This link ties a toy robot's right shin to its pelvis, so that the shin stays nearly upright as the thigh swings 16° each way.

Take the lower pivot as datum. It is a 3 mm steel pin held between two bosses 19 mm apart. The upper pivot, a 3 mm steel shaft parallel to it, is 69 mm higher, 4 mm further forward and 4.5 mm nearer the robot's middle. There the shaft stands 18.4 mm free of its support.

A screw post of the thigh, 8 mm across and parallel to the pins, is in the way. As the leg swings, its axis moves past the link between 28 and 40 mm above the datum and 2 to 3 mm ahead of it. The link has to pass in front of the post.

When a child pushes the foot with 40 N at the ankle, 65 mm below the knee, the link's 26 mm lever turns that into 100 N, push or pull. Yearly need: 100,000.

A straight bar would hit the screw post, so the link bends forward round it. That puts its middle about 9 mm beside the line between the pins, and 100 N then bends it with 0.9 N·m.

The plain strip is 3.6 mm deep. Along the bend it deepens to an I-section of 6.5 mm, 18 mm wide on a 1.6 mm web. Its section modulus is about 120 mm³, so bending and direct load together give about 9 MPa. That is little for ABS, and no stronger plastic is needed. The pockets that make the I also keep its walls near 2 mm, so the bend hardly sinks. Towards the pins the link is solid, 3.6 to 4.5 mm thick, and its broad faces will sink a little there. Nothing bears on them, so that does no harm.

The full 18 mm width fills the space between the lower bosses, so the link can't wander along its pins. The body leans sideways by about 4° to meet both pivots, while the eyes stay parallel. Their holes are 3.2 mm at the middle and open slightly both ways, because they are cored from both sides. That lets the link rock about 1.4° each way on a pin, so it is the knee's own bearing that keeps the shin square.

The part in FreeCAD (millimetres):

```python
"""Right rear link, placed as in the standing robot: x runs across it from its middle, y to the rear, z up from the floor.
It is drawn for the left leg and mirrored at the end, which puts the lower pivot at x = -45, y = 22, z = 115."""

import math
import FreeCAD as App
import Part
from FreeCAD import Vector

WALL = 1.6
PIN_DRAFT = 0.6  # degrees; the strip, its eyes and its pockets
LINK_PIN_D = 3
LEG_X = 45
PELVIS_PIN, SHIN_PIN = (18, 184), (22, 115)  # ends of the rear link
X = Vector(1, 0, 0)


def slope(angle):
    return math.tan(math.radians(angle))


def turned(point, *profile):
    """A body of revolution about a line along x through point (y, z). The profile lists (diameter, place) from end to end."""
    y, z = point
    profile = [(0, profile[0][1]), *profile, (0, profile[-1][1])]
    corners = [Vector(place, y + 0.6 * d / 2, z + 0.8 * d / 2) for d, place in profile]
    return Part.Face(Part.makePolygon(corners + corners[:1])).revolve(Vector(0, y, z), X, 360)


def post(point, d, tip, root):
    """A boss or core pin: d across at its tip, growing towards its root."""
    return turned(point, (d, tip), (d + 2 * abs(root - tip) * slope(PIN_DRAFT), root))


def waisted(point, d, middle, half):
    """A running hole, cored from both ends: d across in its middle."""
    wide = d + 2 * half * slope(0.8)
    return turned(point, (wide, middle - half), (d, middle), (wide, middle + half))


def bend(before, point, after):
    """The directions into and out of a point, and half the angle turned there, positive to the left."""
    u, v = (point - before).normalize(), (after - point).normalize()
    return u, v, math.atan2(u.cross(v).x, u.dot(v)) / 2


def prism(corners, tip, root):
    """A drafted extrusion along x: the corners (y, z), listed anticlockwise, at its tip; it widens towards its root.
    A corner's third number is its own radius."""
    points = [Vector(0, c[0], c[1]) for c in corners]

    def outline(at, out):
        bends, edges = [], []
        for k, point in enumerate(points):
            u, v, half = bend(points[k - 1], point, points[(k + 1) % len(points)])
            corner = point + X * at + (u + v).normalize().cross(X) * (out / math.cos(half))
            r = corners[k][2] if len(corners[k]) > 2 else 0
            if r:
                r = max(r + out * sign(half), 0.2)
                reach = r * abs(math.tan(half))
                crown = corner + (v - u).normalize() * (r * (1 / math.cos(half) - 1))
                bends.append((corner - u * reach, crown, corner + v * reach))
            else:
                bends.append((corner,))
        for k, ends in enumerate(bends):
            edges.append(Part.LineSegment(bends[k - 1][-1], ends[0]).toShape())
            if len(ends) == 3:
                edges.append(Part.Arc(*ends).toShape())
        return Part.Wire(edges)

    return Part.makeLoft([outline(tip, 0), outline(root, abs(root - tip) * slope(PIN_DRAFT))], True, True)


def sign(value):
    return math.copysign(1, value)


def band(path, width):
    """The outline of a strip along a path of points, with rounded bends."""
    points, left, right = [Vector(0, *p) for p in path], [], []
    last = len(points) - 1
    for k, point in enumerate(points):
        before = points[k - 1] if k > 0 else point * 2 - points[1]
        after = points[k + 1] if k < last else point * 2 - points[k - 1]
        u, v, half = bend(before, point, after)
        out = X.cross((u + v).normalize()) * (width / 2 / math.cos(half))
        for edge, s in ((left, 1), (right, -1)):
            p = point + out * s
            edge.append((p.y, p.z, 6 - s * sign(half) * width / 2 if 0 < k < last else 0))
    return right + left[::-1]


REAR_LINK_HALF = 9


def link(path, width, eye_d, pin_d, middle, half):
    """A strip with an eye at each end, drafted both ways from its middle plane."""
    solids = []
    for s in (1, -1):
        solids.append(prism(band(path, width), middle + s * half, middle))
        solids += [post(eye, eye_d, middle + s * half, middle) for eye in (path[0], path[-1])]
    part = solids[0].multiFuse(solids[1:])
    for eye in (path[0], path[-1]):
        part = part.cut(waisted(eye, pin_d, middle, half))
    return part


REAR_LINK = [PELVIS_PIN, (19.5, 172), (9.5, 158), (9.5, 141), (21, 129), SHIN_PIN]
REAR_LINK_X = 40.5  # its middle at the pelvis
REAR_LINK_BACK = [(21.5, 131), (14.2, 141.5, 8), (14.2, 158, 8), (20.3, 170.5)]  # where it is cranked round the thigh's screw, it deepens to an I-section
REAR_LINK_POCKETS = [([(16.2, 134.9), (12.4, 139.6)], 1.4), ([(11, 142), (11, 157)], 2.2), ([(12.2, 159.5), (15.7, 165.4)], 1.4)]  # (run, width), with a rib at each bend


def rear_link():
    lean = math.degrees(math.atan2(LEG_X - REAR_LINK_X, PELVIS_PIN[1] - SHIN_PIN[1]))
    middle, half = (LEG_X + REAR_LINK_X) / 2, REAR_LINK_HALF + 3
    part = link(REAR_LINK, 3.6, 6.6, LINK_PIN_D + 0.2, middle, half)
    for s in (1, -1):
        part = part.fuse(prism(REAR_LINK[1:-1] + REAR_LINK_BACK, middle + s * half, middle))
        for pocket in REAR_LINK_POCKETS:
            part = part.cut(prism(band(*pocket), middle + s * WALL / 2, middle + s * half))
    block = Part.makeBox(2 * REAR_LINK_HALF, 100, 120, Vector(-REAR_LINK_HALF, -50, -20))
    block.Placement = App.Placement(Vector(LEG_X, 0, SHIN_PIN[1]), App.Rotation(Vector(0, 1, 0), -lean))
    return part.common(block).removeSplitter()


part = rear_link()

result = part.mirror(Vector(0, 0, 0), X)
Part.show(result)
```
